Please design the pin that carries a small planet gear on its carrier. There are three in each actuator, so 6,000 a year.

The carrier is a steel plate 2.5 mm thick with 3.98 mm holes. Call its front face zero. On its rear face, from 2.5 to 2.7, lies a shim with 4.1 mm holes that the pin should hold down. The planet turns on a 4 × 10 × 3 ball bearing whose inner ring runs from 3.4 to 6.4; that ring is 5.6 mm outside, and nothing fixed to the pin may touch the outer one. A fixed wall stands at 7.0, and another carrier turns 0.3 mm in front of zero.

Each pin takes 167 N sideways at peak, at the middle of the bearing. The carrier turns at 900 rpm in grease. There's no room for clips or screws, so the pin itself must keep the planet on.

With no room for a clip, grip has to do the holding. Both ends are ground to 4 k5: one presses into the carrier, the other into the bearing's inner ring.

A collar between them, 5.4 mm across and 0.7 long, sets the heights. It stops on the shim at 2.7 and holds it against the carrier, and the bearing stops on its other side at 3.4. At 5.4 mm it stays inside the inner ring's 5.6, clear of the outer ring.

The two ends are alike, 2.7 mm long with a 0.3 lead-in, so the pin can't be fitted the wrong way round. It is 6.1 mm long and ends flush with the carrier's front face.

Bending is mild: 167 N at 2.4 mm from the carrier gives 64 MPa in a 4 mm section. Bearing steel, turned and hardened through, is chosen so the ground seats keep their size through pressing.

CAD program (FreeCAD, mm):

```python
"""Input pin. Alike at both ends. Its collar stops on the shim and the carrier, and the planet's bearing stops on its collar."""

import FreeCAD as App
import Part
from FreeCAD import Vector

K5 = 0.008  # half of this goes on the diameter of each end: 4.004, near the middle of 4 k5
LEAD = 0.3
MAIN_W = 5
MAIN_Z = 3.5
CLAMP_T = 2.3
CLAMP_Z = MAIN_Z + MAIN_W
CLAMP_END_Z = CLAMP_Z + CLAMP_T
GEARS_Z = CLAMP_END_Z + 0.2
PIN_D = 4
WASHER_T = 0.2
END_PLAY, SUN_PLAY = 0.1, 0.2  # end plays in the gearbox; the second and IN_LIP_T add up to the collar's length
SIDE = WASHER_T + END_PLAY
GAP = 0.3  # between pieces that turn past each other
OUT_PLANET_W = 8.5
OUT_PLANET_Z = GEARS_Z + SIDE
CAGE_PLATE_Z, CAGE_PLATE_T = OUT_PLANET_Z + OUT_PLANET_W + SIDE, 2
CAGE_END_Z = CAGE_PLATE_Z + CAGE_PLATE_T
SPIDER_Z = CAGE_END_Z + GAP
SPIDER_T = 2.5
SPIDER_END_Z = SPIDER_Z + SPIDER_T
IN_LIP_T = 0.5
PIN_COLLAR_D, PIN_COLLAR_Z = 5.4, SPIDER_END_Z + WASHER_T
IN_PLANET_Z = PIN_COLLAR_Z + SUN_PLAY
IN_BALL_Z = IN_PLANET_Z + IN_LIP_T


def contour(origin, *steps):
    """A turned contour as (radius, z) from the piece's front face, the station origin.
    A step is (diameter, from station, to station, chamfer at its front, chamfer at its rear); a bore's chamfers are negative."""
    points = []
    for d, start, end, front, rear in steps:
        a, b = start - origin, end - origin
        points += [(d / 2 - front, a), (d / 2, a + abs(front))] if front else [(d / 2, a)]
        points += [(d / 2, b - abs(rear)), (d / 2 - rear, b)] if rear else [(d / 2, b)]
    return [(round(r, 4), round(z, 4)) for r, z in points]


def section(outside, inside=None):
    """The half section between two contours, ready to revolve."""
    inside = inside or [(0, outside[0][1]), (0, outside[-1][1])]
    points = [Vector(r, 0, z) for r, z in outside + inside[::-1]]
    return Part.Face(Part.makePolygon(points + points[:1]))


PIN_END_D, PIN_END_L = PIN_D + K5 / 2, PIN_COLLAR_Z - SPIDER_Z
INPUT_PIN_OUT = contour(SPIDER_Z, (PIN_END_D, SPIDER_Z, PIN_COLLAR_Z, LEAD, 0), (PIN_COLLAR_D, PIN_COLLAR_Z, IN_BALL_Z, 0.1, 0.1), (PIN_END_D, IN_BALL_Z, IN_BALL_Z + PIN_END_L, 0, LEAD))

pin = section(INPUT_PIN_OUT).revolve(Vector(0, 0, 0), Vector(0, 0, 1), 360)

result = pin
Part.show(result)
```
